The vacuum cups of a glass lifter sit on two beams that are moved by hand along a common crossbar to suit the pane. This part slides on the crossbar and carries one beam.

The crossbar is square, 63.5 mm, with corners of 9 mm radius. The beam, 60.3 mm square, crosses it at a right angle in front. From behind, at the middle of the sliding length, an M16 clamping screw presses the crossbar forward, and its 10 mm tip enters one of a row of holes in the bar.

One beam bears half of an 800 kg pane, 174 mm ahead of the crossbar's axis, in any attitude. The slide must move freely with painted surfaces, outdoors. The maker needs 100 a year.

A square bar already stops the beam from turning about it, so the slide can be a plain length of square tube, sawn from S355 hollow section and drilled once. It is 76.2 mm outside with a 5.9 mm wall. That leaves 64.4 mm inside, or 0.9 mm over the bar, enough for paint and hand movement if the tube is true to size. Ordinary hollow section need not be: with 1% off the side and 0.5 mm more on each wall it is only 62.6 mm inside, too tight for the bar, and its weld seam stands up in there as well. So the tube must be ordered with the inside seam removed and with 0.5 to 1 mm of room over the bare crossbar, both ways, and be tried on the bar before it is sawn. Four coats of 0.08 mm then take 0.3 mm of that. The upper limit is needed because a tube as far off size the other way has 2.7 mm of room, and would rock three times as far.

Half the pane is 3.9 kN, and 174 mm ahead it makes 0.68 kN m. The length of 90 mm keeps the sleeve from rocking: loose, it can tilt by 1 in 90 at most, about 0.6°. Clamping removes even that, as the screw presses the bar against the front wall, next to the beam.

The single 17.5 mm hole in the rear wall lets the M16 screw through. Its thread is in a pad welded on behind, as 5.9 mm of wall would give it too few turns.

The part in OpenSCAD (millimetres):

```openscad
// Beam sleeve.

$fn = 96;

CLEAR = [[3, 3.4], [4, 4.5], [5, 5.5], [6, 6.6], [8, 9], [10, 11], [12, 13.5], [16, 17.5]];  // clearance holes
BAR_R = 9;
SLEEVE = 76.2;
SLEEVE_L = 90;
SLEEVE_WALL = 5.9;
LOCK_SCREW = 16;
eps = 0.01;

module rounded_square(width, depth, radius) {
    offset(r = radius)
        square([width - 2 * radius, depth - 2 * radius], center = true);
}

module box_section(width, depth, wall, radius) {
    difference() {
        rounded_square(width, depth, radius);
        rounded_square(width - 2 * wall, depth - 2 * wall, radius - wall);
    }
}

// A hole from the origin down the z axis.
module bore(diameter, depth) {
    translate([0, 0, -depth - eps])
        cylinder(d = diameter, h = depth + 2 * eps);
}

difference() {
    linear_extrude(height = SLEEVE_L, center = true)
        box_section(SLEEVE, SLEEVE, SLEEVE_WALL, BAR_R + SLEEVE_WALL - 1);
    translate([SLEEVE / 2, 0, 0])
        rotate([0, 90, 0])
            bore(lookup(LOCK_SCREW, CLEAR), SLEEVE_WALL);
}
```
